- Carries up to 30 kg on a ball screw slide. Positions are right and up from the centre of the guide block's top.
- Guide block: 44 wide, 77.5 long, M5 threads on 32 × 36, 6 deep. It needs squaring to the screw.
- Ball nut at (45, −10): body 28 across and 47 long behind a 48 flange on the near end, with flats at top and bottom that leave it 40 high; six M5 screws on a 38 circle at 0, 45, 135, 180, 225 and 315°. It must be able to find the screw's line.
- Channel: walls end at −1.5, outer faces at −26.5 and +75.5; floor at −31.
- Motor top at +20. A long load must pass over it, with room for a thin cover below.
- At both ends: a bumper, 16 across, at (14.5, 5), up to 2 kN; a sensor flag on two M3 screws at (−12 ± 3.75, 5).
- Thrust 1,080 N. At most 100 long. 1,000 a year.

Deck, wings and nut holder share one section, so I extrude it in 6063-T6 and saw off 88 mm. Milled from solid it would start at about 1.5 kg, most of it chips.

The holder hangs under the deck beside the guide block, and its milled left face is the block's shoulder. That squares the block to the nut's bore. The bore is 28.5 mm for a 28 mm nut, which leaves 0.25 mm all round for alignment.

The deck is 10 mm thick, so the bumpers meet the middle of its end face, and the M5 heads sink flush. Wings outside the channel walls lift the load to +24, 4 mm over the motor and 14 above the deck. The deck thins to 6 mm beside them for the cover's edge. Each wing top has four M4 threads and a 5 mm dowel hole.

The model, in CadQuery:

```python
"""Carriage.

The origin lies 24.5 right of the centre of the guide block's top and 43 below it, at mid-length.
x is right, z is up, and the near end is at -y.
"""

import math
import cadquery as cq

PITCH = {3: 0.5, 4: 0.7, 5: 0.8, 12: 1.5}
CLEARANCE = {3: 3.4, 4: 4.5, 5: 5.5}  # ISO 273, medium
COUNTERBORE = {3: 6.5, 4: 8, 5: 9.5}
DRILL_POINT = 140
RUN_OUT = 3  # pitches of drilled hole under a blind thread
BREAK = 0.3  # chamfer on small mouths and on edges
LEAD_IN = 0.5  # chamfer on seats, pilots and shaft ends
REAM_ROOM = 1  # drilled hole under a reamed one
PILOT_UNDER = 0.2  # its drill is this much under the nominal size
SKIM = 0.4  # stock on the milled faces of the carriage's extrusion
RAIL_X, SCREW_X, SCREW_Z = -24.5, 20.5, 33
RAIL_Z = 13
GUIDE_W = 44
GUIDE_H = 30
GUIDE_HOLES = (32, 36)
CARRIAGE_L, CARRIAGE_W = 88, 124
DECK_T, DECK_EDGE_T, DECK_FLAT, DECK_SLOPE = 10, 6, 86, 8
WING_TOP, WING_T, WING_HEAD_W, WING_HEAD_H, WING_NECK_Z = 67, 6, 10, 8, 54
WING_SPAN, WING_ROWS, WING_THREAD, WING_DOWEL_D = 115, (-36, -16, 16, 36), 8, 5  # M4 and 5 H7 for the load
HOLDER_W, HOLDER_Z, HOLDER_CORNER = 47, 14.5, (6.5, 9.5)  # nut holder under the deck
HOLDER_CORE, HOLDER_DEPTH, HOLDER_THREAD = 26, 48, 12
HOLDER_BORE = 28.5  # the nut finds the screw's line in it, before its flange is tightened
DECK_SINK = 5.5
FLANGE_CIRCLE = 38
FLANGE_ANGLES = (0, 45, 135, 180, 225, 315)
FLAG_X = -36.5
FLAG_HOLES = 7.5
FLAG_THREAD = 8
DECK_Z = RAIL_Z + GUIDE_H
DECK_TOP = DECK_Z + DECK_T
HOLDER_X = RAIL_X + GUIDE_W / 2
FLAG_Z = DECK_Z + DECK_T / 2


def grid(x, y, across, along):
    return [(x + i * across / 2, y + j * along / 2) for i, j in ((-1, -1), (1, -1), (1, 1), (-1, 1))]


def ring_of(x, y, d, angles):
    return [(x + d / 2 * math.cos(math.radians(a)), y + d / 2 * math.sin(math.radians(a))) for a in angles]


def mirrored(half):
    """A right half of corners, followed by its left half."""
    return [*half, *((-x, *rest) for x, *rest in reversed(half))]


DECK_HOLES = grid(RAIL_X, 0, *GUIDE_HOLES)
WING_HOLES = [(side * WING_SPAN / 2, y) for side in (-1, 1) for y in WING_ROWS]
WING_DOWELS = [(side * WING_SPAN / 2, 0) for side in (-1, 1)]
NUT_HOLES = ring_of(SCREW_X, SCREW_Z, FLANGE_CIRCLE, FLANGE_ANGLES)
FLAG_SCREWS = [(FLAG_X + side * FLAG_HOLES / 2, FLAG_Z) for side in (-1, 1)]
CARRIAGE_SECTION = [
    (-CARRIAGE_W / 2, DECK_Z - SKIM, SKIM), (HOLDER_X - SKIM, DECK_Z - SKIM, SKIM), (HOLDER_X - SKIM, HOLDER_Z + HOLDER_CORNER[1], 1),
    (HOLDER_X + HOLDER_CORNER[0], HOLDER_Z, 3), (HOLDER_X + HOLDER_W - HOLDER_CORNER[0], HOLDER_Z, 3), (HOLDER_X + HOLDER_W, HOLDER_Z + HOLDER_CORNER[1], 3),
    (HOLDER_X + HOLDER_W, DECK_Z, 1), (CARRIAGE_W / 2, DECK_Z, SKIM),
    *mirrored([
        (CARRIAGE_W / 2, WING_TOP + SKIM, SKIM), (CARRIAGE_W / 2 - WING_HEAD_W, WING_TOP + SKIM, SKIM), (CARRIAGE_W / 2 - WING_HEAD_W, WING_TOP - WING_HEAD_H, 1),
        (CARRIAGE_W / 2 - WING_T, WING_NECK_Z, 2), (CARRIAGE_W / 2 - WING_T, DECK_Z + DECK_EDGE_T, 1),
        (DECK_FLAT / 2 + DECK_SLOPE, DECK_Z + DECK_EDGE_T, 2), (DECK_FLAT / 2, DECK_TOP, 2),
    ]),
]


def placed(workplane, spots, cutter):
    return workplane.pushPoints(spots).eachpoint(lambda loc: cutter.val().moved(loc), useLocalCoordinates=True)


def from_near(y, spots, cutter):
    return placed(cq.Workplane("XZ", origin=(0, y, 0)), spots, cutter)


def from_far(y, spots, cutter):
    return placed(cq.Workplane("ZX", origin=(0, y, 0)), [(z, x) for x, z in spots], cutter)


def from_above(z, spots, cutter):
    return placed(cq.Workplane("XY", origin=(0, 0, z)), spots, cutter)


def outline(corners):
    """A sketch through corners (u, v, radius)."""
    points = [corner[:2] for corner in corners]
    sketch = cq.Sketch().polygon([*points, points[0]])
    for u, v, radius in corners:
        sketch = sketch.reset().vertices(cq.selectors.NearestToPointSelector((u, v, 0))).fillet(radius)
    return sketch.reset()


def point_length(d):
    return d / 2 / math.tan(math.radians(DRILL_POINT / 2))


def turned(profile):
    """A cutter with its mouth at the origin, pointing down, from its profile (radius, z)."""
    return cq.Workplane("XZ").polyline(profile).close().revolve(360, (0, 0, 0), (0, 1, 0))


def drilled(d, depth):
    return turned([(0, 0), (d / 2, 0), (d / 2, -depth), (0, -depth - point_length(d))])


def bored(d, depth, lead_in=LEAD_IN):
    return turned([(0, 0), (d / 2 + lead_in, 0), (d / 2, -lead_in), (d / 2, -depth), (0, -depth)])


def tapped(m, depth):
    return bored(m, depth, BREAK).union(drilled(m - PITCH[m], depth + RUN_OUT * PITCH[m]))


def reamed(d, depth):
    return bored(d, depth, BREAK).union(drilled(round(d) - PILOT_UNDER, depth + REAM_ROOM))


near, far = -CARRIAGE_L / 2, CARRIAGE_L / 2
carriage = cq.Workplane("XZ").placeSketch(outline(CARRIAGE_SECTION)).extrude(CARRIAGE_L / 2, both=True)

# the guide block's seat and shoulder
seat = cq.Workplane("XY").box(CARRIAGE_W, CARRIAGE_L, DECK_Z, centered=(False, True, False))
carriage = carriage.cut(seat.translate((HOLDER_X - CARRIAGE_W, 0, 0)))

# the wings' milled tops
skimmed = cq.Workplane("XY", origin=(0, 0, WING_TOP)).box(2 * CARRIAGE_W, 2 * CARRIAGE_L, 2 * SKIM, centered=(True, True, False))
carriage = carriage.cut(skimmed)

core = cq.Workplane("XZ", origin=(0, far, 0)).center(SCREW_X, SCREW_Z).circle(HOLDER_CORE / 2).extrude(CARRIAGE_L)
carriage = (
    carriage.cut(core)
    .cut(from_near(near, [(SCREW_X, SCREW_Z)], bored(HOLDER_BORE, HOLDER_DEPTH)))
    .cut(from_near(near, NUT_HOLES, tapped(5, HOLDER_THREAD)))
    .cut(from_near(near, FLAG_SCREWS, tapped(3, FLAG_THREAD)))
    .cut(from_far(far, FLAG_SCREWS, tapped(3, FLAG_THREAD)))
)

carriage = (
    carriage.copyWorkplane(cq.Workplane("XY", origin=(0, 0, DECK_TOP)))
    .pushPoints(DECK_HOLES)
    .cboreHole(CLEARANCE[5], COUNTERBORE[5], DECK_SINK, DECK_T)
)

carriage = (
    carriage.cut(from_above(WING_TOP, WING_HOLES, tapped(4, WING_THREAD)))
    .cut(from_above(WING_TOP, WING_DOWELS, reamed(WING_DOWEL_D, WING_THREAD)))
)

result = carriage
```
